The shelf stands on this plate while our robot carries and turns it: 600 kg, or 5.9 kN, on four rubber pads that reach radius 338. We build 2,000 a year.

Datum: the turning axis and the slewing ring's top face. Angles run anticlockwise from aft.

- Ring: 20 M8 threads on radius 172, first at 0°, and a round land of radius 184, 3 mm high.
- Pads: M4 screws at radius 252 (45°, 90°) and 312 (76°, 95°), repeated every 90°.
- Centre disc, lying on top: M4 at radius 175, 45° and every 90°.
- Home sensor: radius 88, 270°, face 3 mm below datum. It must see steel once a turn, within 4 mm.
- The ring's inner screws, out to radius 148, must stay reachable.

Room: radius 344, 10 mm above datum and 3 mm below.

This is a flat ring with many holes, so I laser cut it from 8 mm S355, mill the recess in its underside, and drill and tap it in a jig. Powder coat protects it, but the recess where it meets the ring, the countersinks and the threads are masked: a coat of 0.06 to 0.1 mm would take 0.12 to 0.2 mm off the recess's diameter, which has only 0.1 mm of play over the land.

I take the whole load at the pads' outer edge, spread evenly. Round the land that gives 5,886 x 154/(2π x 184) = 784 Nmm per mm, or 96 MPa in the 7 mm left there. S355 yields at 355, which leaves a reserve for loads off centre.

A recess 1 mm deep and 368.1 mm across drops over the ring's land and centres the plate. The 20 screws are countersunk, so the centre disc lies flat over them.

The bore has a radius of 158, clear of the inner screws. One tongue, 20 mm wide, reaches inward over the home sensor. The recess runs across it too, so its underside is level with the ring's face, 3 mm from the sensor. The outer radius of 340 leaves 4 mm all round.

The model, in CadQuery:

```python
"""Turntable plate. z = 0 is its underside, 1 mm below the slewing ring's top face."""

import math
import cadquery as cq

PLATE_R = 340
PLATE_T = 8
PAD_ANGLE = 28
PAD_SCREWS = [(252, 17), (252, 62), (312, 48), (312, 67)]  # radius, and angle from the seam
DISC_SCREW_R = 175
RING_LAND_R = 184
REGISTER = 1
PLATE_BORE_R, PLATE_BOLT_R, PLATE_BOLTS = 158, 172, 20  # drawn to 17 kN, the worst screw sees 17.2 kN with 600 kg standing 220 off centre
HOME_AT = (0, -88)


def polar(r, angle):
    return r * math.cos(math.radians(angle)), r * math.sin(math.radians(angle))


def circle_of(r, count, start=0):
    return [polar(r, start + 360 * k / count) for k in range(count)]


PAD_POINTS = [polar(r, PAD_ANGLE + angle + 90 * k) for k in range(4) for r, angle in PAD_SCREWS]
DISC_POINTS = circle_of(DISC_SCREW_R, 4, 45)
PLATE_POINTS = circle_of(PLATE_BOLT_R, PLATE_BOLTS)
REGISTER_R = RING_LAND_R + 0.05  # the recess that centres the plate on the slewing ring

plate = cq.Workplane("XY").circle(PLATE_R).circle(PLATE_BORE_R).extrude(PLATE_T)

# tongue for the home sensor
tongue = (
    cq.Workplane("XY")
    .center(HOME_AT[0], (HOME_AT[1] - PLATE_BORE_R) / 2)
    .slot2D(HOME_AT[1] + PLATE_BORE_R + 20, 20, 90)
    .extrude(PLATE_T)
)
register = cq.Workplane("XY").circle(REGISTER_R).extrude(REGISTER)

result = (
    plate.union(tongue)
    .cut(register)
    .faces(">Z")
    .workplane(origin=(0, 0, PLATE_T))
    # ring screws
    .pushPoints(PLATE_POINTS)
    .cskHole(9, 18, 90)
    # pad screws and disc screws
    .pushPoints(PAD_POINTS + DISC_POINTS)
    .hole(4)
)
```
